This is the driven wheel of a small floor robot weighing 0.45 kg; two per robot, 200,000 a year. It runs on hard floors and meets chair legs.

All distances are along the axle from the robot's middle. The axle is 31 mm above the floor. A 3 mm steel shaft, knurled at its outer end, stops at 48.8 mm; it delivers up to 85 mN·m and is backed from inside during assembly. An 8 mm bearing nose ends at 34.6 mm, and a screw head beside it at 34.1 mm, so nothing of the wheel may come inside 34.8 mm.

Outside, a soft decorative cap 35 mm across sits on a flat at 53 mm. It has four pegs, 3 mm thick and 3.6 mm long, on a radius of 9 mm, and is glued on. The wheel must not come off in play.

The radius follows from the axle height: 31 mm. The tread runs from 35 to 44 mm, close to the bearing, so the shaft has little overhang.

ABS, injection moulded as an open cup: the rim is about 2.3 mm thick and the face 1.6 mm. Four ribs tie the hub to rim and face. Twenty-four grooves, about 0.8 mm deep, split the tread into blocks and widen outward, so they draw with the mould.

The hub presses on the knurl over 10 mm, in a 2.96 mm bore. The full 85 mN·m is 57 N at the shaft's surface, or 0.6 MPa over the grip. The hub is 7 mm thick at its inner end, which leaves 2 mm of plastic round the grip. A wider bore ahead of it guides the shaft in.

Four bosses behind the face take the cap's pegs in 3.1 mm holes. The mould's gate hides under the cap.

The model, in CadQuery:

```python
"""Wheel."""

import math
import cadquery as cq

WALL, DRAFT, TAPER = 1.6, 0.8, 0.7  # TAPER: the draft of bosses and core pins
WHEEL_R = 31
TREAD = (35, 44)
TREAD_BLOCKS = 24
WHEEL_CLOCK = 17
WHEEL_FACE, FACE_R, HUB_D, HUB_GRIP = 53, 19.5, 7, 10
CAP_PEG = 3
CAP_PEG_L = 3.6
CAP_PEG_R = 9
SHAFT_D = 3
SHAFT_Z = (12.8, 48.8)
KNURL_BORE = 2.96


def tan(angle):
    return math.tan(math.radians(angle))


SLOPE = tan(DRAFT)
SIDES = (1, -1)  # the two signs, for mirrored corners


def facets(faces):
    """A block from the corners of each of its flat faces."""
    sides = [cq.Face.makeFromWires(cq.Wire.makePolygon(corners, close=True)) for corners in faces]
    return cq.Solid.makeSolid(cq.Shell.makeShell(sides))


def peg_z(d, z0, z1, draft):
    """A round from z0, where it has the diameter d, to z1; with draft it narrows on the way."""
    return cq.Solid.makeCone(d / 2, d / 2 - (z1 - z0) * tan(draft), z1 - z0, cq.Vector(0, 0, z0))


def turned(profile):
    """A profile of (radius, height) about z."""
    return cq.Workplane("XZ").polyline(profile).close().revolve(360, (0, 0), (0, 1))


def around(shape, radius, count, start=0):
    """Copies of a shape, evenly turned about z."""
    return cq.Workplane("XY").polarArray(radius, start, 360, count).eachpoint(lambda loc: shape.moved(loc))


def wheel_room():
    inner, outer = TREAD
    return turned([(0, inner), (WHEEL_R - 2.3, inner), (WHEEL_R - 2.5, outer - 0.8), (FACE_R - 0.7, WHEEL_FACE - WALL), (0, WHEEL_FACE - WALL)])


def bore(d, z0, z1, lead=0.2):
    """A through bore with a lead-in at each end."""
    return turned([(0, z0), (d / 2 + lead, z0), (d / 2, z0 + lead), (d / 2, z1 - lead), (d / 2 + lead, z1), (0, z1)])


(inner, outer), seat = TREAD, SHAFT_Z[1] - HUB_GRIP
wheel = turned([(0, inner), (WHEEL_R, inner), (WHEEL_R - 0.1, outer - 0.6), (WHEEL_R - 0.7, outer), (WHEEL_R - 1.2, outer), (WHEEL_R - 1.3, outer + 0.8), (FACE_R, WHEEL_FACE), (0, WHEEL_FACE)])
wheel = wheel.cut(wheel_room())

# The flanks of a groove twist slightly, so each is two triangles
a, b, c, d, e, f, g, h = [(r, y * w, z) for z, deep in ((inner - 1, 0), (outer + 0.2, 0.15)) for r, w in ((WHEEL_R - 0.75 - deep, 0.35 + deep), (WHEEL_R + 0.5, 1.1 + deep)) for y in SIDES]
groove = facets([(a, b, d, c), (e, f, h, g), (a, b, f, e), (c, d, h, g), (a, c, e), (c, g, e), (b, d, f), (d, h, f)])
wheel = wheel.cut(around(groove, 0, TREAD_BLOCKS, 180 / TREAD_BLOCKS - WHEEL_CLOCK))

# Hub and ribs
wheel = wheel.union(cq.Workplane(obj=peg_z(HUB_D, inner, WHEEL_FACE - 0.5, -TAPER)))
corners = [(2, inner + 3), (WHEEL_R - 2, inner + 7), (WHEEL_R - 2, outer), (FACE_R - 0.5, WHEEL_FACE - 1), (2, WHEEL_FACE - 1)]
foot, head = 0.45, 0.45 + (WHEEL_FACE - inner) * SLOPE
section = cq.Workplane("YZ").polyline([(-foot, inner), (foot, inner), (head, WHEEL_FACE), (-head, WHEEL_FACE)]).close().extrude(WHEEL_R)
rib = cq.Workplane("XZ").polyline(corners).close().extrude(2, both=True).intersect(section)
wheel = wheel.union(around(rib.val(), 0, 4, 45))
wheel = wheel.cut(turned([(0, inner), (SHAFT_D / 2 + 0.55, inner), (SHAFT_D / 2 + 0.5, seat - 0.5), (KNURL_BORE / 2, seat), (KNURL_BORE / 2, SHAFT_Z[1]), (0.9, SHAFT_Z[1]), (0.9, WHEEL_FACE - WALL), (0, WHEEL_FACE - WALL)]))
wheel = wheel.union(around(peg_z(CAP_PEG + 2.4, WHEEL_FACE - CAP_PEG_L, WHEEL_FACE - 0.5, -TAPER), CAP_PEG_R, 4))
wheel = wheel.cut(around(bore(CAP_PEG + 0.1, WHEEL_FACE - CAP_PEG_L, WHEEL_FACE).val(), CAP_PEG_R, 4))

result = wheel
```
